- Dark front window of a toy robot's face. Lit dots behind it must show clearly; unlit parts must vanish.
- Datum: egg's axis, z up from the table, front at −y, mm.
- Its front follows a surface 1.6 under the egg's skin. Skin: revolved Bezier, radius/height (47.5, 42), (47.2, 66), (44.5, 85), (40.7, 115.6), (16, 117.8), (0, 117.8).
- Bezel opening: half outline (x, z) (0, 107.8), (12.8, 105.8), (24.5, 97.3), (28.4, 83.7), (23.9, 71.1), (11.6, 66.1), (0, 65.3), grown by 0.075.
- Behind the opening the bezel has a rebate, the listed half outline grown by 0.85, from depth 2.5.
- A stiff mask supports it from behind at depth 3.6, except over two eye windows, each about 18 square. There a soft film 0.5 thick lies between the lens and a light baffle.
- Load: 110 N anywhere, by a child or a test probe.
- 100,000 a year, low cost.

Smoked polycarbonate suits this window: the tint hides what is unlit, and the material is tough enough for a face that gets pushed and dropped. It is injection moulded in a polished mould.

Front and back both follow the egg, at depths of 1.6 and 3.6 mm. The even 2 mm thickness keeps the tint uniform and fills the space down to the mask.

The front part is 0.075 mm smaller than the nominal outline, which leaves a seam of 0.15 mm in the bezel. Behind it a flange 0.775 mm wide and 1.05 mm thick sits in the rebate. The lens cannot come out forward, and it needs neither tape nor glue.

The gate has to go where nobody sees it. One side of the flange is cut back by 0.45 mm to a flat, and the lens is gated there. The stub that remains then stays clear of the rebate's wall.

The model, in CadQuery:

```python
"""Lens."""

import cadquery as cq

R = 47.5
BAND_Z1 = 42
CROWN_Z = 117.8
DOME = [(R, BAND_Z1), (47.2, 66), (44.5, 85), (40.7, 115.6), (16, CROWN_Z), (0, CROWN_Z)]
LENS_LINE = ((0, 107.8), (12.8, 105.8), (24.5, 97.3), (28.4, 83.7), (23.9, 71.1), (11.6, 66.1), (0, 65.3))
VISOR_DEPTH = 1.6
SEAM = 0.15
LENS_STEP = 2.55
LENS_BACK = 3.6
LENS_FLANGE = 0.7
GATE_FLAT = 0.45  # on the lens's flange, so that the gate's stub stays clear of the bezel


def offset_points(curve, distance, count):
    """Evenly spaced points along a curve, moved to its left."""
    points = []
    for k in range(count + 1):
        p, t = curve.positionAt(k / count), curve.tangentAt(k / count)
        points.append((p.x - t.y * distance, p.y + t.x * distance))
    return points


def egg(depth=0):
    """All of the dome that lies deeper than this. It runs on past the waist."""
    curve = cq.Edge.makeBezier([cq.Vector(*p) for p in DOME])
    points = offset_points(curve, depth, 24)
    tangents = [(t.x, t.y) for t in (curve.tangentAt(0), curve.tangentAt(1))]
    level = BAND_Z1 - 1 - depth
    return (
        cq.Workplane("XZ")
        .moveTo(0, level)
        .lineTo(points[0][0], level)
        .lineTo(*points[0])
        .spline(points, tangents=tangents)
        .close()
        .revolve(360, (0, 0), (0, 1))
    )


def outline_points(half, grow=0, count=14):
    """Evenly spaced round a symmetric outline, so many to each side."""
    curve = cq.Edge.makeSpline(
        [cq.Vector(*p) for p in half], tangents=[cq.Vector(1, 0), cq.Vector(-1, 0)], scale=False
    )
    side = offset_points(curve, grow, count)
    return side + [(-x, y) for x, y in side[-2:0:-1]]


def prism(half, grow=0):
    """A visor outline, drawn out toward the front."""
    points = outline_points(half, grow)
    return (
        cq.Workplane("XZ", origin=(0, -5, 0))
        .spline(points, periodic=True, parameters=list(range(len(points) + 1)), makeWire=True)
        .extrude(60)
    )


def layer(outer, inner, within):
    """What lies between two depths under the skin, within a body."""
    return within.intersect(egg(outer)).cut(egg(inner))


gate_side = (
    cq.Workplane("YZ", origin=(LENS_LINE[3][0] + LENS_FLANGE - GATE_FLAT, 0, 0))
    .rect(300, 300)
    .extrude(10)
)

lens = (
    layer(VISOR_DEPTH, LENS_STEP + 0.5, prism(LENS_LINE, -SEAM / 2))
    .union(layer(LENS_STEP, LENS_BACK, prism(LENS_LINE, LENS_FLANGE)))
    .cut(gate_side)
)

result = lens
```
